One of two jaws that grip a fish hook, wire 0.2 to 1.7 mm. It rocks a few degrees against its fixed partner. Datum: gripping face and cam axle, in mm.

- The partner is 9.5 wide, with its tip 47.5 ahead of the axle.
- Axle: 4 across, through the tail. It keeps the tips in line but must allow rocking.
- Cam: pushes through a 3 mm ball, 5.3 ahead, centred 2.4 inside the face. The cam's own face is 1.1 inside at the ball. When open, it rises toward the tail at 7.8°, to about 2.4 inside at 4.5 behind the axle.
- Spring, 3.6 outside, 30 ahead; it needs a seat 2 deep.
- M4 adjusting screw, 36 ahead; the jaw rocks about it.
- Load: 400 N at the ball, 1,300 N on a hook 2 behind the tip.
- Hook wire is hardened. Thread must pass close to the tips.
- 1,500 a year.

Bending at the adjusting screw governs. 400 N × 30.7 mm = 12.3 N·m acts on the 5.5 mm of width beside the M4 hole, 4.75 mm thick: 20.7 mm³, so 590 MPa. With hard hook wire as well, that means O1 tool steel, hardened to about 54 HRC. It is milled, turned, drilled and tapped while soft. The gripping face is ground after hardening, and the jaw is blackened.

The nose is a cone, 26° a side, with a rounded tip, to let thread pass close to the hook. At the tail a 2.2 mm step gives the cam room, and a second one, 3.1 mm deep, clears the wedge where it rises.

The ball is bonded into a 3.04 mm cup that backs it all round. The axle runs in a slot 4.4 mm long and 4.1 mm wide. That leaves 0.2 mm each way for rocking but only 0.05 mm a side, which keeps the tips in line.

The model, in CadQuery:

```python
"""Moving jaw."""

from math import cos, radians, sin, tan
import cadquery as cq

M4 = 4
JAW_W = 9.5
JAW_T = 4.75
JAW_L = 47.5
NOSE_X, NOSE_ANGLE = 40, 26
JAW_TAIL, JAW_TAIL_R, JAW_SWING = 4.5, 3, 14
ADJUST_X = 36
STEP_X, STEP_DEPTH, STEP_R = 7.5, 2.2, 0.5
RELIEF_X, RELIEF_DEPTH = 3, 3.1  # the moving jaw's tail clears the wedge's crest
GUIDE_W = 4.1
AXLE_GUIDE_L = 4.4
BALL_D, BALL_X, BALL_Y, CUP_D = 3, 5.3, 2.4, 3.04  # each ball is bonded into a cup
SPRING_X, SPRING_SEAT_D, SPRING_SEAT_L = 30, 4, 2  # a seat in each jaw, behind the screw


def jaw_ends():
    """The cone and the rounded tail that are turned on both jaws, about a line in the gripping face."""
    slope, lean, r = tan(radians(NOSE_ANGLE)), sin(radians(NOSE_ANGLE)), JAW_SWING / 2
    apex = NOSE_X + JAW_T / slope
    nose_r = (apex - JAW_L) * lean / (1 - lean)
    return (
        cq.Workplane("XY")
        .moveTo(-JAW_TAIL, 0)
        .lineTo(-JAW_TAIL, r - JAW_TAIL_R)
        .tangentArcPoint((JAW_TAIL_R - JAW_TAIL, r), relative=False)
        .lineTo(apex - r / slope, r)
        .lineTo(JAW_L - nose_r * (1 - lean), nose_r * cos(radians(NOSE_ANGLE)))
        .tangentArcPoint((JAW_L, 0), relative=False)
        .close()
        .revolve(360, (0, 0, 0), (1, 0, 0))
    )


def jaw_step(x, depth):
    """What is milled from the inner side of a tail."""
    return (
        cq.Workplane("XY")
        .box(JAW_L, 2 * JAW_W, JAW_T, centered=(False, True, False))
        .edges("|Y")
        .fillet(STEP_R)
        .translate((x - JAW_L, 0, -depth))
    )


def jaw():
    """What both jaws share. The gripping face is z = 0 and looks up."""
    cup = cq.Workplane("XY", origin=(BALL_X, 0, (CUP_D - BALL_D) / 2 - BALL_Y))
    return (
        cq.Workplane("XY")
        .box(3 * JAW_L, JAW_W, JAW_T, centered=(True, True, False))
        .translate((0, 0, -JAW_T))
        .intersect(jaw_ends())
        .cut(jaw_step(STEP_X, STEP_DEPTH))
        .cut(cup.sphere(CUP_D / 2))
        .cut(cup.circle(CUP_D / 2).extrude(BALL_Y))
        .moveTo(SPRING_X, 0)
        .hole(SPRING_SEAT_D, SPRING_SEAT_L)
    )


result = (
    jaw()
    .cut(jaw_step(RELIEF_X, RELIEF_DEPTH))
    .moveTo(0, 0)
    .slot2D(AXLE_GUIDE_L, GUIDE_W)
    .cutBlind(-JAW_W)
    .moveTo(ADJUST_X, 0)
    .hole(M4)
)
```
